One vacuum hose has to feed eight 10 mm tubes on a gripper head, at -61 kPa. This part does the sharing, beside the right edge of the head's main plate and at least 5 mm clear of it. It hangs under a 6 mm strap whose underside is level with the plate's top. Two M6 screws, 13.5 and 45.5 mm out from the plate's edge and 24 mm behind the strap's front edge, reach 10 mm down into it. The strap covers the front 48 mm of its top; the hose, 16 mm in bore, comes from above behind that on an R1/2 elbow. The tubes leave downward through G1/4 fittings with 17 mm hexagons, tightened with a deep socket. The yearly quantity is 20.

One drilled gallery with everything opening into it needs the least machining, so I mill a 48 x 102 x 43 mm block of 6061-T6 and anodise it. The gallery is 19 mm across, 284 mm² against the hose's 201 mm², and so doesn't throttle it. It is drilled 92 mm deep from the rear end, and an R1/2 taper plug closes it.

The eight outlets stand in two rows, 26 mm apart, at 25 mm pitch. A 17 mm hexagon is 19.6 mm over its corners, which leaves 5.4 mm between fittings for the socket's wall. The outlet bores overlap the gallery's sides by 2.4 mm, so no cross drillings are needed.

The inlet enters the top behind the strap and breaks into the gallery from above. The two M6 threads are 12 mm deep and stand outside the gallery's width. The block clears the plate's edge by 5.5 mm.

The part in build123d (millimetres):

```python
"""Manifold. The origin is in the middle of its underside; x points away from the main plate, whose edge is at x = -29.5, and y to the rear, from the strap's front edge at y = -51. The strap lies on z = 43."""

import math
from collections import namedtuple
from build123d import *

Thread = namedtuple("Thread", "d pitch drill")
M6 = Thread(6, 1, 5)
G14 = Thread(13.16, 1.337, 11.8)
R12 = Thread(20.96, 1.814, 19)
EDGE = 0.5  # broken edges and lead-ins
MOUTH = 0.3  # countersink round a hole
POINT = 118  # drill point angle
PORT_TAP = 9
MANIFOLD_W = 48
MANIFOLD_L = 102
MANIFOLD_H = 43
MANIFOLD_R = 3
OUTLET_X, OUTLET_Y, OUTLET_PITCH = 13, -40, 25  # room for a deep socket on each fitting; the last pair cuts the inner end of the plug's tapped thread, but stays clear of the plug, which is 10 long
OUTLETS = [(s * OUTLET_X, OUTLET_Y + k * OUTLET_PITCH) for s in (-1, 1) for k in range(4)]
GALLERY_Z = 18
GALLERY_L = 92
OUTLET_DRILL = 22
PLUG_TAP = 13
INLET_Y = 20
INLET_TAP = 16
INLET_DRILL = 20
MANIFOLD_SCREWS, MANIFOLD_TAP, MANIFOLD_DRILL = [(-16, -27), (16, -27)], 12, 14.5
X, Y, Z = Vector(1, 0, 0), Vector(0, 1, 0), Vector(0, 0, 1)
UP = (Align.CENTER, Align.CENTER, Align.MIN)


def at(origin, z_dir=Z, x_dir=None):
    """The place of a copy or a feature: its origin and the way its z axis points."""
    return Location(Plane(origin, x_dir=x_dir or (Y if abs(Vector(z_dir).X) > 0.9 else X), z_dir=z_dir))


def section(*points):
    """A half section (radius, height) to revolve about z."""
    return Face(Wire.make_polygon([(r, 0, z) for r, z in points]))


def drill_point(d):
    return d / 2 / math.tan(math.radians(POINT / 2))


def hole(*steps, mouth=MOUTH, point=False):
    """Sinks a stepped hole (diameter, depth) down from each current location, countersunk at its mouth."""
    r = steps[0][0] / 2
    outline, top = [(0, 0), (r + mouth, 0)] if mouth else [(0, 0)], mouth
    for d, depth in steps:
        outline += [(d / 2, -top), (d / 2, -depth)]
        top = depth
    outline.append((0, -top - (drill_point(steps[-1][0]) if point else 0)))
    add(Solid.revolve(section(*outline), 360, Axis.Z), mode=Mode.SUBTRACT)


def tapped(thread, depth, drilled):
    hole((thread.d, depth), (thread.drill, drilled), point=True)


def rims(part):
    """The outer edges of a block's top and bottom faces."""
    faces = part.faces().filter_by(Plane.XY).sort_by(Axis.Z)
    return faces[0].outer_wire().edges() + faces[-1].outer_wire().edges()


with BuildPart() as block:
    Box(MANIFOLD_W, MANIFOLD_L, MANIFOLD_H, align=UP)
    fillet(block.edges().filter_by(Axis.Z), MANIFOLD_R)
    chamfer(rims(block), EDGE)
    with Locations(*[at((x, y, 0), -Z) for x, y in OUTLETS]):
        tapped(G14, PORT_TAP, OUTLET_DRILL)
    with Locations(at((0, MANIFOLD_L / 2, GALLERY_Z), Y)):
        tapped(R12, PLUG_TAP, GALLERY_L)  # the gallery that joins all outlets, Rp1/2 for its plug
    with Locations((0, INLET_Y, MANIFOLD_H)):
        tapped(R12, INLET_TAP, INLET_DRILL)  # Rp1/2 inlet
    with Locations(*[(x, y, MANIFOLD_H) for x, y in MANIFOLD_SCREWS]):
        tapped(M6, MANIFOLD_TAP, MANIFOLD_DRILL)

result = block.part
```
